Between the low- and high-voltage coils of a transformer phase stands an insulating wall, which also serves as the base that the outer coil is wound on.

- The inner coil is oblong: half circles of 92 mm radius, centres 86 mm apart. Upright sticks, 6 mm square, stand on it at a pitch of at most 29 mm and keep an oil duct open.
- The outer coil is wound straight onto this part. It is 340 mm high, builds 32 mm outward, and must clear a board at 136.5 mm radius.
- End rings fill the height above and below the outer coil. The coils are clamped at 370 mm overall.
- Tests between the coils: 35 kV AC and 75 kV impulse.
- A wider gap between the coils raises the impedance, which must stay between 3.6 and 4.4%.
- Oil-filled, windings up to 105 °C.
- Three per transformer, 1,500 a year.

Oil alone is a weak insulator across a gap, because a stray fibre can bridge it. A solid wall stops such a bridge, so I wind one from insulating paper, which soaks up oil and takes the coil's oblong shape.

Its inside radius is 98.1 mm, just over the sticks. The wall is 2.9 mm thick, which brings the outer coil to 101 mm and the whole gap to 9 mm. In the AC test that is 35 / 9 = 3.9 kV/mm on average, to be tested. A thicker wall would widen the gap and raise the impedance; the outer coil now ends at 133 mm, inside its limit.

The wall must also carry the winding tension without closing the duct. With sticks 6 mm wide, it spans at most some 23 mm between them.

It is 370 mm high, so it stands 15 mm past each end of the outer coil. This lengthens the way round its edge.

CAD program (build123d, mm):

```python
"""Main barrier, standing on z = 0. Its half circles' centres lie at y = 38 and y = -48, so its middle is 5 mm off the origin."""

from build123d import *

COIL_STRAIGHT = 76
COIL_H = 370
LV_IN = 69
BARRIER_IN = 98.1
HV_IN = 101
BAR_BULGE = 10  # the inner coil is built out so much further toward -Y, so the centres stand 76 + 10 apart


def oblong(radius):
    bulge = BAR_BULGE * (radius > LV_IN)
    with BuildSketch() as plan:
        with Locations((0, -bulge / 2)):
            SlotCenterToCenter(COIL_STRAIGHT + bulge, 2 * radius, rotation=90)
    return plan.sketch


def coil_ring(inner, outer, height, *openings):
    with BuildPart() as part:
        with BuildSketch():
            add(oblong(outer))
            for opening in (oblong(inner), *openings):
                add(opening, mode=Mode.SUBTRACT)
        extrude(amount=height)
    return part.part


result = coil_ring(BARRIER_IN, HV_IN, COIL_H)
```
